Sixteen flat contacts in a chip test socket need a block that holds them upright and in line. Datum: board top and chip axis; mm.
- Contacts: 0.15 thick, four a side at 0.5 pitch. Foot 4.6 long and 1.0 high, centred 4.1 out, its top at z 5.8. Tails 0.45 wide at 2.5, 4.5, 3.5 and 2.5 out; barbed tangs, 0.66 wide, at 6.05 out, ending at z 3.2.
- Base: floor at z 1.5; four 1.5 pegs at 7.6 square pitch, staked into heads 2.3 across from z 5.2 to 5.6.
- Centre probe: barrel 1.1; collar 1.8, its top at z 3.15, to be held down.
- Guide plate above: four drafted sockets on the peg axes, two of them (diagonal) 3.97 at the mouth for centring. Stop their ceilings at z 9.05, under 14 N.
- Four springs, 2.2 outside, stand on the peg heads and lift the plate.
- 1,000 megohm between neighbours; −55 to 155 °C; 20,000 a year.

At 0.5 mm pitch, grooves of 0.17 mm leave ribs of 0.33 mm. That calls for a free-flowing, stable resin, so the carrier is moulded in glass-filled PPS.

The deck is 2.6 mm thick. The contact feet stand in close grooves 1 mm deep, with funnels at the top. Below them, separate 0.6 mm slots take tails and tangs. A 0.66 mm barb bites 0.03 mm at each end of its slot, while the 0.45 mm tail passes freely.

Four hollow pillars do three jobs on the same axes: they guide the plate by their outsides, stop it with their tops at 9.05 mm, and hold the springs inside. They are 3.9 mm across at the deck and drafted 0.6 degrees. Legs under them stand on the base, so the stop load goes straight down and not through the slotted deck.

The deck's underside traps the probe's collar. Everything draws vertically, so the tool needs no slides, and pillars and grooves can be cut in one insert, true to each other.

The part in CadQuery (millimetres):

```python
"""Carrier."""

from math import radians, tan
import cadquery as cq

DRAFT = 0.6
PLAY, NIP = 0.2, 0.05  # running and close clearance
PIN_CHAMFER = 0.15
PITCH = 0.5
LANES = [(i - 1.5) * PITCH for i in range(4)]
BASE_H = 10.5
FLOOR_Z = 1.5
PEG_HOLE = 1.6
HEAD_H = 0.4
HEAD_Z = 5.2
TAIL_ROWS = (2.5, 3.5, 4.5)
LANE_ROWS = [TAIL_ROWS[i] for i in (0, 2, 1, 0)]
GUIDE_T = 1.9
VAULT_H = 0.7
STROKE = 0.2  # of the contacts, when the plate lies on the pillars
FLOAT = NIP + STROKE
SEAT_Z = BASE_H - GUIDE_T
DECK, DECK_Z, DECK_TOP, LEAD_IN = 14, 3.2, 5.8, 0.25
PILLAR_D = 3.9
PILLAR_PITCH = 7.6
PILLAR_TOP = SEAT_Z + VAULT_H - FLOAT
PILLARS = cq.Workplane("XY").rarray(PILLAR_PITCH, PILLAR_PITCH, 2, 2)
SHANK_SLOT, GROOVE_FUNNEL = (0.6, 0.17), (0.28, 0.25)
FOOT_X = 4.1
FOOT_L = 4.6
FOOT_H = 1
TANG_X = 6.05
BARREL_D = 1.1
GUIDE_SPRING = dict(wire=0.2, outer=2.2, active_coils=6, free_length=4.4, fitted_length=SEAT_Z + VAULT_H - HEAD_Z - HEAD_H)


def drafted(d, length):
    return d - 2 * length * tan(radians(DRAFT))


def tapered(d, start, end):
    """A drafted round on the z axis, d across at its start."""
    length = abs(end - start)
    return cq.Solid.makeCone(
        d / 2, drafted(d, length) / 2, length, cq.Vector(0, 0, start), cq.Vector(0, 0, end - start)
    )


carrier = (
    cq.Workplane("XY", origin=(0, 0, DECK_Z))
    .rect(DECK, DECK)
    .extrude(DECK_TOP - DECK_Z)
    .edges("|Z")
    .fillet((DECK - PILLAR_PITCH) / 2)
)
# Pillars that guide and stop the guide plate, and legs under them
for start, end in ((DECK_TOP, PILLAR_TOP), (DECK_Z, FLOOR_Z)):
    carrier = carrier.union(PILLARS.eachpoint(tapered(PILLAR_D, start, end)))
carrier = carrier.faces(">Z").edges().chamfer(LEAD_IN)
# Spring pockets, and holes for the base's pegs and the probe's barrel
carrier = (
    carrier.cut(PILLARS.eachpoint(tapered(GUIDE_SPRING["outer"] + PLAY, PILLAR_TOP, HEAD_Z)))
    .cut(PILLARS.eachpoint(tapered(PEG_HOLE, FLOOR_Z, HEAD_Z)))
    .faces("<Z")
    .edges(cq.selectors.RadiusNthSelector(0))
    .chamfer(LEAD_IN)
)
deck_bottom = cq.Workplane(cq.Plane(origin=(0, 0, DECK_Z), xDir=(1, 0, 0), normal=(0, 0, -1)))
carrier = (
    carrier.copyWorkplane(deck_bottom)
    .pushPoints([(0, 0)])
    .cskHole(BARREL_D + NIP, BARREL_D + 2 * PIN_CHAMFER, 90)
)
# Close grooves hold the contacts upright; under them, slots for tails and tangs
mouth, depth = GROOVE_FUNNEL
width = SHANK_SLOT[1]
grooves = cq.Workplane("YZ", origin=(FOOT_X, 0, DECK_TOP))
for lane in LANES:
    grooves = grooves.polyline(
        [
            (lane + mouth / 2, 0),
            (lane - mouth / 2, 0),
            (lane - width / 2, -depth),
            (lane - width / 2, -FOOT_H),
            (lane + width / 2, -FOOT_H),
            (lane + width / 2, -depth),
        ]
    ).close()
grooves = grooves.extrude((FOOT_L + PLAY) / 2, both=True)
slots = (
    cq.Workplane("XY")
    .pushPoints([*zip(LANE_ROWS, LANES), *[(TANG_X, lane) for lane in LANES]])
    .rect(*SHANK_SLOT)
    .extrude(DECK_TOP)
)
for i in range(4):
    carrier = carrier.cut(grooves.rotate((0, 0, 0), (0, 0, 1), 90 * i))
    carrier = carrier.cut(slots.rotate((0, 0, 0), (0, 0, 1), 90 * i))

result = carrier
```
